- Catches coolant that drains through slots in a chip conveyor's floor, and carries the pump that lifts it to the tank.
- Datum: the outer face of the enclosure's back wall, x = 0; the conveyor's centreline, y = 0; the workshop floor, z = 0. The conveyor is 500 wide with its underside at z = 140.
- Two flat plates, 290 apart, with their inner faces at x = -320 and x = -30, will close the sump's long sides.
- The pump must stand beside the conveyor, with up to 1,250 from the centreline free. Its flange is 240 across, with four M6 on a 215 circle. Its body, 150 in diameter, reaches 343 below the flange. A float switch, which stops the coolant if the sump fills, hangs from the flange too and reaches 88 from the pump's axis. The inlet should hang 25 to 40 above the sump's floor.
- The pump weighs 21 kg. Coolant comes at up to 200 L/min.
- Eight a year.

A single strip of 4.76 mild steel, 290 wide, is folded into end wall, floor, end wall and pump seat. The corners at both ends of the floor are therefore bends, not welds that could leak.

The strip starts under the conveyor's far edge at y = -250, where it rises to the underside at 140. It runs along the floor to y = 1,130, rises to 378, and folds back 280 as a bridge. With the pump on the bridge, its inlet hangs 30 above the steel floor.

The bridge has a 185 hole, so the 150 body lifts straight out and the float clears the edge by 4.5, and four M6 threads for the flange. Between conveyor and bridge the top stays open for 600.

Up to the conveyor's underside the sump holds about 1.37 × 0.29 × 0.135 m = 54 L. The pump can't draw off the lowest 30, so at most 1.37 × 0.29 × 0.105 m = 42 L of that is free. That is some 12 seconds of flow if the pump stops, so the coolant must be shut off quickly.

The part in build123d (millimetres):

```python
"""Sump shell. The conveyor's pan and side close it from above, and its far end folds over to carry the lift pump."""

import math
from typing import NamedTuple
from build123d import *

PLATE = 4.76
PITCH = {4: 0.7, 5: 0.8, 6: 1, 8: 1.25, 10: 1.5, 12: 1.75, 14: 2, 16: 2, 20: 2.5, 24: 3, 30: 3.5, 42: 4.5}
G18 = (9.73, 0.907)
G14 = (13.16, 1.337)
G12 = (20.96, 1.814)
G34 = (26.44, 1.814)
PORT = {G18: (8.8, 10, 5), G14: (11.8, 13, 7), G12: (19, 15, 10), G34: (24.5, 17, 12)}  # ISO 1179 ports: core, depth of the thread; a DIN 906 plug's key
CONVEYOR_W = 500
CONVEYOR_H = 240
CONVEYOR_LOW = 260
SUMP_X = (-320, -30)
SUMP_END = 1130
SUMP_H = 378
SUMP_BRIDGE = 280
CUT, ADD = Mode.SUBTRACT, Mode.ADD
PX = (1, 0, 0)
PY = (0, 1, 0)
UP = (0, 0, 1)


def at(x, y, z, way=UP, across=None):
    """A place whose z axis points along way, and whose x axis points across."""
    return Plane((x, y, z), x_dir=across or (PY if abs(way[0]) > 0.5 else PX), z_dir=way).location


def circle_of(diameter, count, z=0, start=0, way=UP):
    """Places on a circle, each with its x axis outward."""
    return [Rot(0, 0, start + k * 360 / count) * at(diameter / 2, 0, z, way) for k in range(count)]


def on(frames, places):
    """Each of the places in each of the frames."""
    listed = lambda v: v if isinstance(v, list) else [v]
    return [frame * place for frame in listed(frames) for place in listed(places)]


class Screws(NamedTuple):
    """A screwed joint. Each place lies under a head; the thread begins at grip below it."""
    d: int
    length: float
    grip: float
    places: list
    coarse: bool = False  # wider holes, where the screws of a sheet stand far apart

    def on(self, frames):
        return self._replace(places=on(frames, self.places))

    def seen_from(self, frame):
        return self.on(frame.inverse())


class Holes(NamedTuple):
    """Like holes. Each place lies at a mouth and points out of it."""
    d: float
    depth: float
    places: list
    thread: tuple = ()  # diameter, pitch, depth
    seat: tuple = ()  # a counterbore above the mouth: diameter, height
    fit: bool = False  # reamed or bored

    on, seen_from = Screws.on, Screws.seen_from


def rod(places, d, z0, z1, mode=ADD):
    """A cylinder from z0 to z1 along the z axis of each place."""
    with Locations(*on(places, Pos(0, 0, (z0 + z1) / 2))):
        Cylinder(d / 2, abs(z1 - z0), mode=mode)


def bore(places, d, z0, z1):
    rod(places, d, z0, z1, CUT)


def tapping(joint, through=0):
    """Tapped holes for a screwed joint: blind, or through a wall of that thickness."""
    pitch = PITCH[joint.d]
    deep = through or joint.length - joint.grip + math.ceil(2 * pitch)
    return Holes(round(joint.d - pitch, 1), through or deep + math.ceil(3 * pitch), on(joint.places, Pos(0, 0, -joint.grip)), (joint.d, pitch, deep))


def core_of(thread):
    """Diameter and depth of the hole that a blind thread is tapped in."""
    d, pitch, deep = thread
    return PORT[d, pitch][0] if (d, pitch) in PORT else round(d - pitch, 1), deep + math.ceil(3 * pitch)


def hole_section(holes):
    """Half the section of a hole: counterbore, thread, its core, and the drilling that goes on."""
    steps, top = [(holes.d, holes.depth)], holes.seat[1] if holes.seat else 0
    if holes.thread:
        core = core_of(holes.thread)
        steps = [holes.thread[::2], *[core] * (core[0] > holes.d), *steps]
    points = [(0, top)]
    for d, depth in [(holes.seat[0], 0), *steps] if holes.seat else steps:
        if -depth < points[-1][1]:
            points += [(d / 2, points[-1][1]), (d / 2, -depth)]
    return points + [(0, points[-1][1])]


def drill(*sets):
    forms = [Solid.revolve(outline(Plane.XZ, hole_section(holes)).face(), 360, Axis.Z) for holes in sets]
    add([place * form for holes, form in zip(sets, forms) for place in holes.places], mode=CUT)


def tap(joint, through=0):
    drill(tapping(joint, through))


def outline(plane, points):
    """A polygon on a plane; a third number on a point rounds that corner."""
    with BuildSketch(plane) as sketch:
        Polygon(*[p[:2] for p in points], align=None)
        for radius in sorted({p[2] for p in points if len(p) > 2 and p[2]}):
            corners = [p[:2] for p in points if p[2:] == (radius,)]
            fillet([v for v in sketch.vertices() if any(math.dist((v.X, v.Y), c) < 1e-4 for c in corners)], radius)
    return sketch.sketch


def square_to(axis, a):
    """The sketch plane across an axis, and that axis. Sketch points are X: (y, z), Y: (x, z), Z: (x, y)."""
    return {"X": (Plane.YZ.offset(a), PX), "Y": (Plane.XZ.offset(-a), PY), "Z": (Plane.XY.offset(a), UP)}[axis]


def prism(axis, points, a0, a1, mode=ADD):
    plane, way = square_to(axis, min(a0, a1))
    extrude(outline(plane, points), amount=abs(a1 - a0), dir=way, mode=mode)


def beside(points, gap):
    """The polyline that runs at gap to the left of the given one."""
    ways = [(Vector(b) - Vector(a)).normalized() for a, b in zip(points, points[1:])]
    shifts = [(a + b) * (gap / (1 + a.dot(b))) for a, b in zip([ways[0], *ways], [*ways, ways[-1]])]
    return [(p[0] - s.Y, p[1] + s.X) for p, s in zip(points, shifts)]


def bend_radius(t):
    return 3 if t < 4 else math.ceil(1.25 * t)


def folded(axis, line, t, a0, a1):
    """Sheet bent along a polyline, which is one of its faces; the metal lies to the left. A third number on a point is its inside radius."""
    points, radii = [p[:2] for p in line], [p[2] if len(p) > 2 else bend_radius(t) for p in line[1:]]
    other = beside(points, t)
    left = [(b[0] - a[0]) * (c[1] - b[1]) > (b[1] - a[1]) * (c[0] - b[0]) for a, b, c in zip(points, points[1:], points[2:])]
    near = [points[0], *[(*p, r + t if turn else r) for p, r, turn in zip(points[1:], radii, left)], points[-1]]
    far = [other[0], *[(*p, r if turn else r + t) for p, r, turn in zip(other[1:], radii, left)], other[-1]]
    prism(axis, near + far[::-1], a0, a1)


RETURN_PUMP_SCREWS = Screws(6, 20, 12, circle_of(215, 4, 12, 45))
LIFT_PUMP_AT = at(sum(SUMP_X) / 2, SUMP_END - SUMP_BRIDGE / 2, SUMP_H, UP, PY)

with BuildPart() as shell:
    folded("X", [(-CONVEYOR_W / 2, CONVEYOR_LOW - CONVEYOR_H / 2), (-CONVEYOR_W / 2, 0), (SUMP_END, 0), (SUMP_END, SUMP_H), (SUMP_END - SUMP_BRIDGE, SUMP_H)], PLATE, *SUMP_X)
    bore(LIFT_PUMP_AT, 185, -PLATE, 0)
    tap(RETURN_PUMP_SCREWS.on(LIFT_PUMP_AT), PLATE)

result = shell.part
```
